This bracket joins a wheel gearmotor to the wall of a mower's chassis and supports the output shaft near the wheel. Take the gearbox face as zero, outward positive. The gearbox is 36 mm across, with a 22 mm pilot 2 mm high, four M3 holes on a 31 mm circle and its own bearing 5 mm behind the face. Its 8 mm shaft also needs a ball bearing 8 x 19 x 6 and a seal 8 x 20 x 5, both inside 39 mm, where the wheel's driver begins. The wall has a 40.6 mm bore, a flat ring gasket of 40.2 x 47 mm round it, and four 2.8 mm pilot holes at ±24, ±22. The wheel, 108 mm in radius, can take a sideways knock of 70 N; peak torque is 4.5 N m. Outside it is wet, so the four M3 screws, which go in from there, are self-sealing, with an O-ring under the head. Yearly need: 40,000.

The knock decides the layout: 70 N x 108 mm is 7.6 N m, which the two bearings share as a couple. I put the new bearing as far out as the seal allows, at 25 to 31 mm. Its middle is then 33 mm from the gearbox's bearing, and each carries 230 N. The seal follows at 32.5 to 37.5 mm, 1.5 mm short of the driver.

Glass-filled PBT hardly takes up water, so the press fit lasts. A moulded bore isn't true enough for two bearings in line. The mould leaves 0.25 mm a side in the pilot and bearing seats, and both are bored in one set-up. The bearing goes in from the gearbox side against a shoulder.

The plate is 60 x 56 x 3.2 mm with a raised rim. Four gussets tie the tube to it. An outward knock pulls 7,600 / 44 / 2 + 70 / 4 = 104 N on each of two wall screws. A 40.2 mm collar behind the plate centres the unit in the wall and carries the gasket.

The part in CadQuery (millimetres):

```python
"""Drive flange. Holds the gearbox on z = 0 and carries the wheel's bearing and seal. stock: what the mould leaves in the two seats.."""

import math
import cadquery as cq

RIB = 1.6
SCREW_CLEAR = 3.9
GEARMOTOR_D = 36
GEARBOX_PILOT, GEARBOX_PCD = 22, 31
FLANGE_W, FLANGE_H, FLANGE_T = 60, 56, 3.2
FLANGE_SCREWS = [(x, y) for x in (-24, 24) for y in (-22, 22)]
FLANGE_COLLAR = 40.2
BEARING_D, BEARING_W, BEARING_Z = 19, 6, 25  # 33 from the gearbox's own bearing: a side knock of 70 N on the tread puts 230 N on each
SEAT_D = BEARING_D - 0.08
PILOT_SEAT_D = GEARBOX_PILOT + 0.04
PILOT_SEAT_L = 2.4
SEAL_D, SEAL_W, SEAL_Z = 20, 5, BEARING_Z + BEARING_W + 1.5


def half_section(*points):
    """A solid revolved about Z, from (radius, z)."""
    return cq.Workplane("XZ").polyline(points).close().revolve(360, (0, 0, 0), (0, 1, 0))


def rounded(width, length, radius):
    """A rectangle of width, length, corner radius."""
    return cq.Sketch().rect(width, length).vertices().fillet(radius)


def rib(start, end, root, tip, thick=RIB, short=0.0, draft=0.6):
    """A rib along X from start to end, thick at its tip; short slopes its far end, as on a gusset."""
    lean = abs(tip - root) * math.tan(math.radians(draft))
    return (
        cq.Workplane("XY", origin=((start + end) / 2, 0, root))
        .rect(end - start, thick + 2 * lean)
        .workplane(offset=tip - root)
        .center(-short / 2, 0)
        .rect(end - start - short - 2 * lean, thick)
        .loft(ruled=True)
    )


stock = 0.0

end = SEAL_Z + SEAL_W
flange = cq.Workplane("XY").placeSketch(rounded(FLANGE_W, FLANGE_H, 6)).extrude(FLANGE_T + 3, taper=1)
pocket = (
    cq.Workplane("XY", origin=(0, 0, FLANGE_T + 3))
    .placeSketch(rounded(FLANGE_W - 4, FLANGE_H - 4, 4))
    .extrude(-3, taper=1)
)
collar = half_section(
    (GEARMOTOR_D / 2 + 0.4, -5),
    (FLANGE_COLLAR / 2 - 0.6, -5),
    (FLANGE_COLLAR / 2 - 0.1, -4.4),
    (FLANGE_COLLAR / 2, 0),
    (GEARMOTOR_D / 2 + 0.15, 0),
)
boss = half_section((0, 1), (12.6, 1), (12.25, end), (0, end))
flange = flange.cut(pocket).union(collar).union(boss)

gusset = rib(11, FLANGE_H / 2 - 1, FLANGE_T - 1, BEARING_Z - 1, short=15)
for angle in (0, 90, 180, 270):
    flange = flange.union(gusset.rotate((0, 0, 0), (0, 0, 1), angle))

pilot, seat, shoulder = PILOT_SEAT_D / 2 - stock, SEAT_D / 2 - stock, BEARING_Z + BEARING_W  # the bearing is pressed in from the gearbox's side, the seal from the wheel's
bore = half_section(
    (0, 0),
    (PILOT_SEAT_D / 2 + 0.4, 0),
    (pilot, 0.4 + stock),
    (pilot, PILOT_SEAT_L),
    (BEARING_D / 2 + 0.7, PILOT_SEAT_L),
    (BEARING_D / 2 + 0.4, BEARING_Z - 1.2),
    (seat + stock / 4, BEARING_Z + 2 * stock),
    (seat, shoulder),
    (8.3, shoulder),
    (8.3, SEAL_Z),
    (SEAL_D / 2 - 0.05, SEAL_Z),
    (SEAL_D / 2, end - 1),
    (SEAL_D / 2 + 0.3, end),
    (0, end),
)
flange = flange.cut(bore)

top = cq.Workplane("XY", origin=(0, 0, end))
flange = flange.copyWorkplane(top).polarArray(GEARBOX_PCD / 2, 45, 360, 4).hole(2 * 1.7)
flange = flange.copyWorkplane(top).pushPoints(FLANGE_SCREWS).hole(SCREW_CLEAR)

result = flange
```
